Cables cross a robot's elbow along its axis. This tube is fixed in the upper arm and reaches into the elbow, where it shields them from a turning sleeve and gives a grease seal something to run on.

Take the far side of the upper arm's wall as zero and measure toward the elbow:
- The wall runs from 0 to 20 and has a 66 H7 bore. Its zero face is machined and open, so the tube can enter from there.
- The sleeve, with a 70 mm bore, lies from 45 to 150 and turns at about 1,070 rpm.
- The seal, for a 60 mm shaft, lies from 151 to 159. Behind it is a 64 mm hole, 5 long, into the cable room.

The elbow swings 265° at up to 175°/s and is pushed over the tube at assembly. The bundle is 18 mm across. Quantity: 1,000 a year.

I choose a turned C45 tube, blackened, with a 60 mm outside to suit the seal. It clears the turning sleeve by 5 mm all round. The 46 mm bore leaves 14 mm round a centred bundle, so the cables can twist without being squeezed, and the wall is 7 mm.

The tube must neither turn nor creep toward the sleeve. A 66.08 mm seat, 20 long, is pressed through the whole wall, and a 74 mm collar, 4 thick, stops it at the zero face. As the seat is larger than the tube, the long part slides through the bore freely before the press begins.

The free end reaches 164, which is 5 mm past the seal. There the outside tapers to 56 over 5.5 mm. The elbow's seal meets this nose first and opens over it. If the seal's track were soft and only turned, its feed marks could carry grease past the lip, and the lip would wear a groove. So the 60 mm surface from 150 to the taper is induction-hardened to at least 45 HRC and, after the tube is blackened, plunge-ground to Ra 0.2 to 0.8 µm. The bore's edges are broken by 1 mm, so they don't cut the cables.

The model, in CadQuery:

```python
"""J3 guard tube. The brief's zero face is at z = 175, and z falls toward the elbow."""

import cadquery as cq

WIDE_PRESS = 0.08
EDGE = 1
PRESS_R = (66 + WIDE_PRESS) / 2

# (radius, z)
# The seal's track, from z = 16.5 to 25, is induction-hardened, and plunge-ground after blackening
outside = [
    (56 / 2, 11),
    (60 / 2, 16.5),
    (60 / 2, 155),
    (PRESS_R - EDGE, 155),
    (PRESS_R, 155 + EDGE),
    (PRESS_R, 175),
    (74 / 2 - EDGE, 175),
    (74 / 2, 175 + EDGE),
    (74 / 2, 179 - EDGE),
    (74 / 2 - EDGE, 179),
]
inside = [
    (46 / 2 + EDGE, 11),
    (46 / 2, 11 + EDGE),
    (46 / 2, 179 - EDGE),
    (46 / 2 + EDGE, 179),
]

result = (
    cq.Workplane("XZ")
    .polyline(outside + inside[::-1])
    .close()
    .revolve(360, (0, 0), (0, 1))
)
```
